This part closes the rear of a travelling card holder and takes the push of its lead screw.

Datum: midway between the holder's walls, level with its ledges' top, seen from the front.

- Walls, 88 mm high, 81 mm over both: M3 threads at x ±37, z 4, 43, 82.
- Ledges, 10 mm deep: M2.5 threads at x ±31.5 and ±37, z -4.
- Screw: 8 mm, at x 12.5, z -29.5. The nut's flange lies in front, with two M3 threads 16 mm apart, level. It takes 4 mm shoulder screws and must float 0.5 mm sideways without turning along with the screw.
- Fixed stop pad, 10 mm across, in front at x -5, z -33.
- Fixed slotted sensor: slot x 32.45 to 35.55, floor z -39.9, beam z -34.8. Its left post starts at x 28 and reaches z -32.2. The part must darken it in passing.
- A fixed bracket ends at x -8.5.
- A fixed guide starts at x 36 and reaches z -12. The part passes beside and over it.
- Thrust: 40 N peak.
- Five a year.

Nut, stop and sensor all lie below the holder, so the end plate grows a tab downward and one laser-cut piece of 2 mm 6061 does all four jobs. Their positions then come from a single cut.

The tab runs from x -7.5, which passes the bracket by 1 mm, to x 35, which passes the guide by 1 mm. Its window is a 9.2 mm hole for the screw joined to a level slot 5.2 mm wide. The shoulder screws can shift 0.6 mm in it, but the slot's sides stop the nut from turning more than about 4 degrees.

At the right edge a finger 2 mm wide runs through the sensor's slot with 0.55 mm on each side. A bay 6 mm wide beside it clears the sensor's post.

The thrust acts 19.5 mm below the ledges: 40 x 19.5 = 780 N mm on a section 42.5 x 2 mm, or 28 MPa. Counted from the ledges, the tab bends about 0.05 mm at that peak, and the free plate between the ledges adds to that.

CAD program (CadQuery, mm):

```python
"""Magazine back. Its tab carries the lead nut, meets the front buffer, and has a finger for the far sensor.

Drawn flat on the brief's datum: y here is the brief's z, and z runs from the back face toward the front.
"""

import cadquery as cq

CLEARANCE = {2: 2.4, 2.5: 2.9, 3: 3.4, 4: 4.5}
MAG_X, MAG_W, FLOOR_Z = 63, 81, 49
END_T = 2
WALL_H = 88
WALL_SCREW_X = 37
WALL_SCREW_Z = (4, 43, 82)
LEDGE_H = 10
LEDGE_SCREW_X = (31.5, 37)
LOW_ROW_Z = -4
SCREW_X = 75.5
SCREW_Z = 19.5
SCREW_D = 8
NUT_SPAN = 16
TAB_X, TAB_Z, FINGER_W, FINGER_Z, FINGER_GAP, FINGER_L = (55.5, 98), 12, 2, 10, 6, 8.5  # the back plate's tab, which passes beside the left rear bracket
NUT_PIN_D = 4
NUT_FLOAT = 0.6


def round_holes(points, d):
    return cq.Workplane("XY").pushPoints(points).circle(d / 2).extrude(END_T)


WALL_SCREWS = [(s * WALL_SCREW_X, z) for s in (-1, 1) for z in WALL_SCREW_Z]
BACK_LEDGE_SCREWS = [(s * x, LOW_ROW_Z) for s in (-1, 1) for x in LEDGE_SCREW_X]

left, right, low, tip = TAB_X[0] - MAG_X, TAB_X[1] - MAG_X, TAB_Z - FLOOR_Z, FINGER_Z - FLOOR_Z
finger, bay = right - FINGER_W, right - FINGER_W - FINGER_GAP
nut = (SCREW_X - MAG_X, SCREW_Z - FLOOR_Z)
nut_pin_slot = NUT_PIN_D + 2 * NUT_FLOAT

part = (
    cq.Workplane("XY")
    .polyline([(-MAG_W / 2, WALL_H), (-MAG_W / 2, -LEDGE_H), (left, -LEDGE_H), (left, low), (bay, low), (bay, tip + FINGER_L), (finger, tip + FINGER_L),
               (finger, tip), (right, tip), (right, -LEDGE_H), (MAG_W / 2, -LEDGE_H), (MAG_W / 2, WALL_H)])
    .close()
    .extrude(END_T)
    .edges("|Z")
    .fillet(0.5)
    .cut(round_holes([nut], SCREW_D + 2 * NUT_FLOAT))
    .cut(cq.Workplane("XY").center(*nut).slot2D(NUT_SPAN + nut_pin_slot, nut_pin_slot).extrude(END_T))
    .cut(round_holes(WALL_SCREWS, CLEARANCE[3]))
    .cut(round_holes(BACK_LEDGE_SCREWS, CLEARANCE[2.5]))
)

result = part
```
